- Two of these, one each side, carry the strap wheel of a counterweight on top of a column. One machine a year needs both.
- Datum: the wheel's axis; x runs to the rear.
- The wheel is 256 across its flanges. Its hub is 90 wide, and the cheeks' inner faces stand 100 apart.
- The fixed axle ends flush with the inner faces and has an M10 thread in each end.
- A 12 mm base plate lies with its top 130 below the axis and extends to x = 115. It has countersunk holes for M6 x 25 screws from below, at x = -20, 40 and 95.
- The strap hangs down on both sides of the wheel. In the hardest stop each cheek carries about 1 kN downwards.
- Dry air, indoors.

The load is small: 1 kN on the 71 x 12 mm left beside the axle hole is 1.2 MPa. The screws decide the thickness. They enter the lower edge, and 12 mm leaves 3 mm of metal on either side of an M6 thread.

The outline is laser-cut from 6061-T6 plate, so its shape costs no extra set-up. A 38 mm radius surrounds the axle, and a straight edge slopes from there to a foot 153 mm long. The long foot spreads the three screws over 115 mm and steadies the cheek against rocking along the strap.

An 11 mm hole takes the M10 axle screw. The edge holes are drilled in a jig, with room below 13 mm of thread for the tap's lead. Nothing else on the machine fastens to the plate or passes through it, so the axle hole is the only one in its face. The piece is anodised.

The part in FreeCAD (millimetres):

```python
"""Wheel cheek. It lies flat here, with the wheel's axis along z: on the machine x runs to the rear and y upwards."""

import math
import FreeCAD as App
import Part
from FreeCAD import Vector

UP = Vector(0, 0, 1)
BACK = Vector(0, 1, 0)
PITCH = {2.5: 0.45, 3: 0.5, 4: 0.7, 5: 0.8, 6: 1, 8: 1.25, 9.728: 0.907, 10: 1.5, 12: 1.5, 16: 2, 17: 1}
CLEARANCE = {3: 3.4, 4: 4.5, 5: 5.5, 6: 6.6, 8: 9, 10: 11}  # ISO 273, medium
WHEEL_H = 130
FORK_T = 12
FORK_R = 38
FORK_HEEL = 115
FORK_SCREWS = (-20, 40, 95)


def drill(shape, points, way, d, depth):
    return shape.cut([Part.makeCylinder(d / 2, depth, p, way) for p in points])


def bore(shape, d, z0, z1):
    return drill(shape, [Vector(0, 0, z0)], UP, d, z1 - z0)


def tap(shape, points, way, m, engaged):
    """Blind threads, with room under the screw's tip for the tap's lead."""
    return drill(shape, points, way, m, engaged + math.ceil(3.5 * PITCH[m]))


lean = math.atan2(-WHEEL_H + 10, FORK_HEEL) + math.acos(FORK_R / math.hypot(WHEEL_H - 10, FORK_HEEL))
tangent = Vector(FORK_R * math.cos(lean), FORK_R * math.sin(lean), 0)
outline = Part.makePolygon([
    Vector(-FORK_R, 0, 0),
    Vector(-FORK_R, -WHEEL_H, 0),
    Vector(FORK_HEEL, -WHEEL_H, 0),
    Vector(FORK_HEEL, 10 - WHEEL_H, 0),
    tangent,
])
crown = Part.Arc(tangent, Vector(0, FORK_R, 0), Vector(-FORK_R, 0, 0)).toShape()
cheek = Part.Face(Part.Wire(outline.Edges + [crown])).extrude(UP * FORK_T)
cheek = bore(cheek, CLEARANCE[10], 0, FORK_T)
cheek = tap(cheek, [Vector(x, -WHEEL_H, FORK_T / 2) for x in FORK_SCREWS], BACK, 6, 13)

result = cheek
Part.show(result)
```
